We need a block that ties a guide arm and a connector's ear to the front corner of a 1.6 mm circuit board. One shape must serve both corners; 2,000 a year.

Datum: on the board's top, over the block's screw; x forward, y across, z up. The board's side edge is at y 5 on one corner, y -5 on the other.
- Board: a 2.5 x 8 thread-forming screw comes up at the datum, its head under the board. Four plain 2.0 mm holes at x -3.5 and 2.2, y ±2.4 are there for locating.
- Arm: its foot seats at x 5, with a pocket 3 mm deep and 6.1 mm high, centred on z 5. The pocket's outboard end, level with the board's edge, must stop the arm.
- Two more 2.5 mm thread-forming screws come from the front at y ±2.5, z 5, their tips reaching x 2.

The arm's tip, at x 34, can be knocked with 50 N in any direction across it.

Everything is centred on z 5 and the board's edge is 5 mm away, so a 10 mm cube fits. It is symmetric across y, which lets one moulding serve both corners.

PA6-GF30 is tough enough for thread-forming screws and pressed pegs. The mould's two halves and four side cores form every hole, so nothing is drilled.

Four pegs, 2.08 mm in 2.0 mm holes and 1.5 mm long, locate the block and stay within the board. A tenon 10 x 6 x 3 mm fills the arm's pocket with 0.1 mm of play in height, and its end stops the arm.

Pilot holes are 2.1 mm. An upward knock levers about the rear edge and pulls 50 x 39 / 5 = 390 N on the board's screw; its 6.4 mm of thread sees about 8 MPa. The front screws get 6 mm.

Four corner holes core out the cube. The rear pair go 6 mm deep, the front pair only 2.5 mm, because the front screws run beneath them.

The part in FreeCAD (millimetres):

```python
"""Corner block."""

import math

import FreeCAD as App
import Part
from FreeCAD import Vector

FIXING = 85
CLEAR_D = 2.8
BOARD_W = 100
PEG_HOLE = 2
BLOCK, BLOCK_HOLES, CORED_D = 10, 6, 2.1
BLOCK_Y = (BOARD_W - BLOCK) / 2
FIX_Y = BLOCK_Y - FIXING / 2  # the socket's screw lies so far inboard of the block's middle, the arm's so far outboard
TENON_L = 3
TENON_H = 6
PILOT_DEPTH = 6.6
SINK_ANGLE = 82
PEG_D, PEG_L, PEG_LEAD = PEG_HOLE + 0.08, 1.5, 0.2  # pressed into the board
PEG_X, PEG_Y = (-3.5, 2.2), 2.4
REAR_DEPTH, FRONT_DEPTH = 6, 2.5  # of the corner holes
SIDE_D, BACK_DEPTH, FLANK_DEPTH = 1.7, 2, 0.8
DRAFT = 0.5  # of blocks and arms
SIDES = (1, -1)
PEG_AT = [(x, s * PEG_Y) for x in PEG_X for s in SIDES]

half = BLOCK / 2
slope = math.tan(math.radians(DRAFT))


def pilot_hole(at, direction, depth):
    """Countersunk hole from a point on the surface into the block."""
    sink_depth = CLEAR_D / 2 / math.tan(math.radians(SINK_ANGLE / 2))
    hole = Part.makeCylinder(CORED_D / 2, depth, at, direction)
    return hole.fuse(Part.makeCone(CLEAR_D / 2, 0, sink_depth, at, direction))


# Front and flanks come off side cores and stay square
profile = [
    (-half, 0),
    (half, 0),
    (half, half - TENON_H / 2),
    (half + TENON_L, half - TENON_H / 2),
    (half + TENON_L, half + TENON_H / 2),
    (half, half + TENON_H / 2),
    (half, BLOCK),
    (-half + BLOCK * slope, BLOCK),
]
points = [Vector(x, -half, z) for x, z in profile]
block = Part.Face(Part.makePolygon(points + points[:1])).extrude(Vector(0, BLOCK, 0))

pegs = [Part.makeCylinder(PEG_D / 2, PEG_L, Vector(x, y, -PEG_L)) for x, y in PEG_AT]
block = block.multiFuse(pegs).removeSplitter()
peg_ends = [e for e in block.Edges if abs(e.CenterOfMass.z + PEG_L) < 1e-3]
block = block.makeChamfer(PEG_LEAD, peg_ends)

# Pilot holes: the middle one for the board's screw, two in the tenon for the socket's and the arm's
holes = [pilot_hole(Vector(0, 0, 0), Vector(0, 0, 1), 2 * BLOCK)]
for s in SIDES:
    holes.append(pilot_hole(Vector(half + TENON_L, s * FIX_Y, half), Vector(-1, 0, 0), PILOT_DEPTH))

# Corner and side holes core the cube and stop short of the threads
for x, depth in ((-BLOCK_HOLES / 2, REAR_DEPTH), (BLOCK_HOLES / 2, FRONT_DEPTH)):
    for s in SIDES:
        at = Vector(x, s * BLOCK_HOLES / 2, BLOCK)
        holes.append(Part.makeCone(CORED_D / 2, CORED_D / 2 - depth * slope, depth, at, Vector(0, 0, -1)))
for x, y, depth in ((-1, 0, BACK_DEPTH), (0, 1, FLANK_DEPTH), (0, -1, FLANK_DEPTH)):
    holes.append(Part.makeCylinder(SIDE_D / 2, depth, Vector(x * half, y * half, half), Vector(-x, -y, 0)))

result = block.cut(holes).removeSplitter()
Part.show(result)
```
